Line conductors are bolted to a 630 A outdoor disconnector at the top of an upright copper stem. This part joins the conductor's lug to that stem.

- Stem: a shoulder of Ø29.8 is the datum. Above it stands a spigot of Ø22.04, 37 mm long, with an M8 thread in its end.
- Lug: flat, 80 mm wide, with four 13.5 mm holes on a 40 mm square. The square's centre lies 62 mm to one side of the stem's axis, and the lug lies level.
- M12 bolts with 24 mm washers must seat on the underside.
- A rain cap on the stem ends 5 mm below the shoulder.
- The conductor pulls up to 750 N along the pad, 400 N across it and 500 N vertically.
- Current: 630 A continuous, 20 kA for 4 s.
- Rain, frost and dirty air, −40 to +40 °C.
- 1,800 pieces a year.

A level palm has to grow out of an upright socket, and 1,800 a year repay a metal die. Brass casts well in one, where pure copper does not, and its lower conductivity is affordable here: across a row of holes (80 − 27) × 10 = 530 mm² remain, or 1.2 A/mm² at 630 A.

The palm is 80 mm square and 10 mm thick, and widens out of the boss. At the boss's edge the vertical pull gives 500 × 43.5 = 21,750 N·mm on about 56 x 10 mm, or 23 MPa, before the rib is counted. That rib, 6 mm thick, runs between the two rows of bolts, so their washers still lie flat.

The socket is 38 mm deep, 1 mm more than the spigot, so the pad seats on the shoulder. The spigot is a press fit. The 12 mm above it takes a countersunk M8 screw, flush with the palm.

Palm and foot are faced through 1.5 mm of casting stock, the socket is bored, and the whole pad is tinned for its outdoor joints.

The model, in build123d:

```python
"""Terminal pad. The palm is a bar end 80: four holes 13.5, 20 and 60 from the end, 40 across."""

from build123d import *

DRAFT = 1.5
CAST_STOCK = 1.5
BLEND = 2
CLEAR = {4: 4.5, 5: 5.5, 6: 6.6, 8: 9, 10: 11, 12: 14, 16: 18}  # clearance holes
STEM_SPIGOT_D = 22
STEM_SHOULDER = 171
STEM_TOP = 208
PAD_W, PAD_T, PAD_END, PAD_TOP, PAD_HOLES, PAD_HOLE_D = 80, 10, 102, 221, 40, 13.5
PAD_H, PAD_SOCKET, PAD_BOSS, PAD_SINK_D = PAD_TOP - STEM_SHOULDER, STEM_TOP - STEM_SHOULDER + 1, (32, 37), 18
PAD_CORNER, PAD_NECK = 4, (34, 60)
PAD_RIB_T, PAD_RIB_XS, PAD_RIB_FOOT = 6, (-14, -74), 7
PAD_BOLTS = [(PAD_W / 2 - PAD_END + x * PAD_HOLES / 2, y * PAD_HOLES / 2) for x in (-1, 1) for y in (-1, 1)]
ON_FLOOR = (Align.CENTER, Align.CENTER, Align.MIN)


def half_section(*points):
    """Half the section of a turned piece, as (radius, z)."""
    with BuildSketch(Plane.XZ) as section:
        with BuildLine():
            Polyline(*points, close=True)
        make_face()
    return section.sketch


def pad_body():
    """Boss, palm and rib as cast, with stock on both ends; z = 0 is the stem's shoulder."""
    top, under, (narrow, wide) = PAD_H + CAST_STOCK, PAD_H - PAD_T, (w / 2 for w in PAD_NECK)
    with BuildPart() as p:
        revolve(half_section((0, -CAST_STOCK), (PAD_BOSS[0] / 2, -CAST_STOCK), (PAD_BOSS[1] / 2, top), (0, top)), Axis.Z)
        with BuildSketch(-Plane.XY.offset(top)):
            with Locations((PAD_W / 2 - PAD_END, 0)):
                RectangleRounded(PAD_W, PAD_W, PAD_CORNER)
            Polygon((0, -narrow), (0, narrow), (PAD_W - PAD_END, wide), (PAD_W - PAD_END, -wide), align=None)
        extrude(amount=top - under, taper=DRAFT)
        with BuildPart():
            with BuildSketch(-Plane.XY.offset(under)):
                Rectangle(PAD_END, PAD_RIB_T, align=(Align.MAX, Align.CENTER))
            extrude(amount=under, taper=DRAFT)
            with BuildSketch(Plane.XZ):
                Polygon((PAD_RIB_XS[0], PAD_RIB_FOOT), *((x, under) for x in PAD_RIB_XS), align=None)
            extrude(amount=PAD_T, both=True, mode=Mode.INTERSECT)
        fillet([edge for edge in p.edges() if sum(edge in face.edges() for face in p.faces()) == 2 and edge.is_interior], BLEND)
    return p.part


with BuildPart() as p:
    add(pad_body())
    Box(3 * PAD_END, 2 * PAD_W, PAD_H, align=ON_FLOOR, mode=Mode.INTERSECT)
    with Locations(*PAD_BOLTS):
        Hole(PAD_HOLE_D / 2)
    # Socket for the stem, and a countersunk screw ISO 10642 M8 from above
    Cylinder(STEM_SPIGOT_D / 2, PAD_SOCKET, align=ON_FLOOR, mode=Mode.SUBTRACT)
    with Locations((0, 0, PAD_H)):
        CounterSinkHole(CLEAR[8] / 2, PAD_SINK_D / 2, counter_sink_angle=90)

result = p.part
```
